The left column of a small gantry holds the beam's end beside the base, and wires climb inside it. Datum: y back from its front face, z from the bench, x outward from its inner face.
- Base: underside z 20, level with the column's foot; its pad bears on the column up to z 113; M8 at y 20 and 80, 6 mm dowels at y 50, all at z 40 and 105; wires enter at (50, 72) through 22 mm.
- Beam: underside z 371, top z 461, level with the column's top; M5 at (15, 455.5), (47, 376.5), (86, 376.5); 4 mm dowels at (38, 443), (38, 386); wires leave at (67, 388) through 18 mm. It keeps the column's top upright.
- Air box outside: M4 at y 15 and 70, z 280 and 443; lead at (55, 425).
- Front cover: M3 at x 22, z 395 and 437. Top cap: M3 at x 6 and 24, y 3.5.
- All screws are driven from outside.
- The beam pushes 63 N sideways at z 416; sway under 0.05 mm. A head that overruns hits the inner face at y 7, z 397 with about 850 N.
- Yearly need: 600.

Wires need a hollow and the joints need thick walls, so the column is a 6063 extrusion of 30 x 100, sawn to 441. The inner wall is 8 mm, because base and beam bolt to it. The outer wall is 4 mm, enough for the air box's M4 threads. Front and rear are 7 mm, which takes the cover's and the cap's M3 threads. The channel left for wires is 18 x 86.

The section has about 170,000 mm⁴ against sideways bending. Held upright at both ends over 258 mm, it sways 63 x 258³ / (12 x 69,000 x 170,000) = 0.008 mm, joints not counted. An overrun bends it with at most 850 x 292 = 248,000 N mm. At the upper screw holes about 130,000 mm⁴ are left, which gives some 33 MPa.

Holes of 14 and 9 mm in the outer wall let M8 and M5 heads and the driver through to the inner wall. Each dowel pair gets one round hole and one slot, so the hole locates, the slot sets the angle, and small errors in pitch don't jam the joint.

CAD program (build123d, mm):

```python
"""Left column. Origin at the front of the inner face, at bench height; outward is -x.
The machine's y, in which most places below are given, starts 425 in front of the column."""

from build123d import *

PITCH = {3: 0.5, 4: 0.7, 5: 0.8, 6: 1, 8: 1.25}
TAP_DRILL = {3: 2.5, 4: 3.3, 5: 4.2, 6: 5, 8: 6.8}
CLEARANCE = {3: 3.4, 4: 4.5, 5: 5.5, 6: 6.6, 8: 9}
CAP_HEAD = {3: 5.5, 4: 7, 5: 8.5, 6: 10, 8: 13}
SLIP = 0.02
DOWEL_SLOT = 1  # the second dowel of a pair lies in a slot that is so much longer than wide
LEAD_IN = 0.3
BASE_W = 620
BASE_Z = 20
BASE_WIRE_WAY = 475, 72, 22  # into the left column: y, z, diameter
BED_W = 90
BELT_Y = 12
JACK_Z = 7
SWITCH_WAY = 8.5
COLUMN_W, COLUMN_D, COLUMN_Y, COLUMN_TOP, COLUMN_R = 30, 100, 425, 461, 2
COLUMN_INNER, COLUMN_OUTER, COLUMN_END = 8, 4, 7  # walls
COLUMN_BOLTS, COLUMN_DOWELS = ([(y, z) for y in places for z in (40, 105)] for places in ((445, 505), (475,)))
COLUMN_CAP_SCREW = 9
BEAM_Z = COLUMN_TOP - BED_W / 2
X_SEAT_Y = 460
BEAM_SCREWS, BEAM_DOWELS = [(39.5, 20), (-39.5, -12), (-39.5, -51)], [(27, -3), (-30, -3)]
BEAM_WIRE_WAY = (-28, -32, 18)
COVER_SCREW = 21
X_COVER_L, COVER_BLOCK_L = 676, 12
BOX_SCREWS = [(y, z) for y in (440, 495) for z in (280, 443)]
BOX_WIRE_WAY = 480, 425, SWITCH_WAY
UP = (0, 0, 1)
FRONT = (0, -1, 0)
SIDES = -1, 1
HANGS = (Align.CENTER, Align.CENTER, Align.MAX)


def facing(way, points):
    """Places on a face that looks this way."""
    return [Location(Plane(point, z_dir=way)) for point in points]


def patch(x0, x1, y0, y1, radius=0, mode=Mode.ADD):
    """A rectangle of the open sketch, by its edges."""
    with Locations(((x0 + x1) / 2, (y0 + y1) / 2)):
        if radius:
            RectangleRounded(abs(x1 - x0), abs(y1 - y0), radius, mode=mode)
        else:
            Rectangle(abs(x1 - x0), abs(y1 - y0), mode=mode)


def plain_holes(d, places, depth):
    with Locations(*places):
        Cylinder(d / 2, depth, align=HANGS, mode=Mode.SUBTRACT)


def chamfered_holes(d, places, depth, mouth=None):
    mouth = mouth or d + 2 * LEAD_IN
    plain_holes(d, places, depth)
    with Locations(*places):
        Cone(d / 2, mouth / 2, (mouth - d) / 2, align=HANGS, mode=Mode.SUBTRACT)


def clear_holes(size, places, depth):
    plain_holes(CLEARANCE[size], places, depth)


def tapped_holes(size, places, depth):
    plain_holes(size, places, depth)


def blind_tapped_holes(size, places, depth):
    plain_holes(size, places, depth)
    plain_holes(TAP_DRILL[size], places, depth + 2 * PITCH[size])


def dowel_seats(d, places, depth):
    """A reamed hole locates, and a slot in line with it clocks."""
    hole, slot = places
    chamfered_holes(d, [hole], depth)
    with BuildSketch(Plane(slot.position, slot.position - hole.position, slot.z_axis.direction)) as shape:
        SlotCenterToCenter(DOWEL_SLOT, d)
    extrude(shape.sketch, amount=-depth, mode=Mode.SUBTRACT)


def on_beam(y, z):
    """A point of the beam's section, as y and z of the machine."""
    return X_SEAT_Y - z, BEAM_Z + y


def on_top(points, z):
    return facing(UP, [(x, y, z) for x, y in points])


def on_end(side, points, x):
    return facing((side, 0, 0), [(x, y, z) for y, z in points])


def in_front(points, y):
    return facing(FRONT, [(x, y, z) for x, z in points])


def column_section(side):
    """Origin at the front of the inner face."""
    with BuildSketch() as section:
        patch(0, side * COLUMN_W, 0, COLUMN_D, COLUMN_R)
        patch(side * COLUMN_INNER, side * (COLUMN_W - COLUMN_OUTER), COLUMN_END, COLUMN_D - COLUMN_END, COLUMN_R, Mode.SUBTRACT)
    return section.sketch


side = -1

own = lambda points: [(y - COLUMN_Y, z) for y, z in points]
inner, outer = lambda points: on_end(-side, own(points), 0), lambda points: on_end(side, own(points), side * COLUMN_W)
beam_screws, jack = [on_beam(*point) for point in BEAM_SCREWS], [on_beam(BELT_Y, JACK_Z)]
with BuildPart() as post:
    with BuildSketch(Plane.XY.offset(BASE_Z)):
        add(column_section(side))
    extrude(amount=COLUMN_TOP - BASE_Z)
    clear_holes(8, inner(COLUMN_BOLTS), COLUMN_INNER)
    clear_holes(5, inner(beam_screws), COLUMN_INNER)
    dowel_seats(4 + SLIP, inner([on_beam(*point) for point in BEAM_DOWELS]), COLUMN_INNER)
    dowel_seats(6 + SLIP, inner(COLUMN_DOWELS), COLUMN_INNER)
    plain_holes(CAP_HEAD[8] + 1, outer(COLUMN_BOLTS), COLUMN_OUTER)  # screws and driver pass the outer wall
    plain_holes(CAP_HEAD[5] + 0.5, outer(beam_screws), COLUMN_OUTER + COLUMN_R)
    tapped_holes(3, in_front([(side * (X_COVER_L - COVER_BLOCK_L - BASE_W) / 2, BEAM_Z + s * COVER_SCREW) for s in SIDES], 0), COLUMN_END)
    blind_tapped_holes(3, on_top([(side * COLUMN_W / 2 + s * COLUMN_CAP_SCREW, COLUMN_END / 2) for s in SIDES], COLUMN_TOP), 6.5)
    if side < 0:
        chamfered_holes(BASE_WIRE_WAY[2], inner([BASE_WIRE_WAY[:2]]), COLUMN_INNER)
        chamfered_holes(BEAM_WIRE_WAY[2], inner([on_beam(*BEAM_WIRE_WAY[:2])]), COLUMN_INNER)
        chamfered_holes(BOX_WIRE_WAY[2] + 0.5, outer([BOX_WIRE_WAY[:2]]), COLUMN_OUTER)
        tapped_holes(4, outer(BOX_SCREWS), COLUMN_OUTER)
    else:
        clear_holes(4, inner(jack), COLUMN_INNER)
        plain_holes(CAP_HEAD[4] + 0.5, outer(jack), COLUMN_OUTER)

result = post.part
```
